In a belt tensioner, a torsion spring opens under load and throws its last coil sideways against the housing. This part stands between that coil and the aluminium cup. Datum: pivot axis z, engine side up; angles anticlockwise from above.

- Coil: outer radius 28.5, wire 6 mm high, centred at z = 23 where it presses, at 90 degrees. Force up to 1,550 N.
- The next coils, 6.5 mm apart below, grow 0.8 mm in radius and must stay free.
- Cup wall: radius 32.8 at z = 5.6, tapering inward by 2 degrees toward the ceiling at z = 28. A 4.5 mm radius rounds that corner, from z = 23.7 up.
- The part must not turn. A slot, 2.8 mm wide at its roof and 3.3 at z = 11, crosses the wall, parallel to the 22 degree direction and 28 mm off the pivot. Its roof is at z = 25.1, and a neighbour closes it below z = 11.1.
- It goes in from below.
- -40 to 120 °C; 200,000 a year.

The coil presses at one place only, so a liner from 50 to 135 degrees is enough. Injection-moulded PA6-GF30 suits the number and keeps the steel wire off the aluminium wall.

The outside follows the cup's taper and rounded corner with 0.1 mm of play, so the cup backs it except at the slot. The slot's mouth, about 6 mm wide, lies at 78 to 88 degrees, right beside the pressing point, and the liner bridges it. Inside, the top 4 mm lie at radius 28.5 and carry the coil; the wall is about 3.5 mm thick there. Below, it steps back by up to 1.8 mm, which leaves the free coils room to grow. The step widens downward, so a plain core forms it.

A tab, 2.5 mm thick, runs out through the slot and stops the liner from turning. It is as high as the liner, from z = 11.2 to 25, so the slot's roof and the neighbour below also hold the part in height.

CAD program (CadQuery, mm):

```python
"""Spring support."""

from math import cos, radians, sin, tan
import cadquery as cq

PLASTIC_DRAFT = 0.5
DRUM_Z = 5.6
ROOM_R, ROOM_DRAFT, CEILING_Z = 32.8, 2, 28  # spring room
WIRE = 6
COIL_R = 25.5
COIL_OUTER = COIL_R + WIRE / 2
SUPPORT_ANGLES, SUPPORT_Z, SUPPORT_RELIEF = (50, 135), 21, 1.8  # below that height it stands clear of the opening coils
TAB_ANGLE, TAB_OFFSET, TAB_END, TAB_THICK, TAB_BOTTOM, TAB_TOP = 22, 28, 29.5, 2.5, 11.2, 25


def lean(height, angle):
    return height * tan(radians(angle))


def turned(points):
    """Solid of revolution about the Z axis, from (radius, height)."""
    return cq.Workplane("XZ").polyline(points).close().revolve(360, (0, 0), (0, 1))


def room_wall(inset=0):
    """Section of the cup's wall, from z = 5.6 up to the ceiling, moved inward by the inset."""
    return [(ROOM_R - inset, DRUM_Z), (ROOM_R - inset - lean(CEILING_Z - DRUM_Z, ROOM_DRAFT), CEILING_Z)]


def support_bore():
    clear = COIL_OUTER + SUPPORT_RELIEF
    return turned([(0, TAB_BOTTOM), (clear, TAB_BOTTOM), (clear - 0.2, SUPPORT_Z - 1.5), (COIL_OUTER + 0.05, SUPPORT_Z), (COIL_OUTER, TAB_TOP), (0, TAB_TOP)])


height = TAB_TOP - TAB_BOTTOM

# wedge between the support's two ends, reaching well past the room's wall
reach = 2 * ROOM_R
wedge = (
    cq.Workplane("XY", origin=(0, 0, TAB_BOTTOM))
    .polyline([(0, 0)] + [(reach * cos(radians(a)), reach * sin(radians(a))) for a in SUPPORT_ANGLES])
    .close()
    .extrude(height, taper=1)
)

room = turned([(0, DRUM_Z), *room_wall(0.1), (0, CEILING_Z)]).faces(">Z").edges().fillet(4.5)

tab = (
    cq.Workplane("XY", origin=(0, 0, TAB_BOTTOM))
    .transformed(rotate=(0, 0, TAB_ANGLE))
    .center((8 + TAB_END) / 2, TAB_OFFSET)
    .placeSketch(cq.Sketch().rect(TAB_END - 8, TAB_THICK).vertices().fillet(0.3))
    .extrude(height, taper=PLASTIC_DRAFT)
)

support = wedge.intersect(room).union(tab).cut(support_bore())

result = support
```
